- Job: on a lathe's tool turret, show two inductive switches whether the tool disc is clamped or lifted.
- It sits on the end of the turret shaft, 20 mm in diameter, which may be machined to take it. Datum: this end face with the disc clamped, positive away from the disc.
- Lifting moves the shaft 6 mm in the negative direction. While lifted it turns, in steps of 30 degrees and without end.
- Two M12 switches point at the shaft's axis from opposite sides, their sensing faces 26 mm from it. The "clamped" switch has its centre line at +5 mm, the "lifted" one at -7 mm.
- In each end position one switch must respond and the other must not, at any angle of the shaft.
- There is no load but its own weight. Oil and coolant mist get under the cover.
- 1,200 a year.

The shaft turns, so the target has to look the same from every side: a plain round disc, read on its rim. It is cut by laser from 4 mm mild steel, which inductive switches detect at their full range, and zinc plated against the mist.

A diameter of 50 mm leaves 26 - 25 = 1 mm to each switch. One M6 screw in a 6.6 mm hole holds the disc. It can sit 0.3 mm off centre, so at least 0.7 mm remains.

The thickness keeps the two signals apart. The switch faces are 12 mm wide and cover -1 to 11 mm and -13 to -1 mm. Clamped, the disc lies at 0 to 4 mm; lifted, at -6 to -2 mm. Each time it is wholly in front of one face and 1 mm past the edge of the other. Above 5 mm thick, the lifted disc would face both. The rim covers only a third of a face, so the switching points are to be tested.

CAD program (CadQuery, mm):

```python
"""Switch dog. x runs along the shaft's axis, away from the tool disc; the shaft's end face, the brief's datum, lies at DOG_X."""

import cadquery as cq

DOG_X = 498

CLEARANCE = {3: 3.2, 4: 4.5, 5: 5.5, 6: 6.6, 8: 9, 10: 11, 12: 13.5, 16: 17.5, 20: 22}

result = (
    cq.Workplane("YZ", origin=(DOG_X, 0, 0))
    .circle(50 / 2)
    .circle(CLEARANCE[6] / 2)
    .extrude(4)
)
```
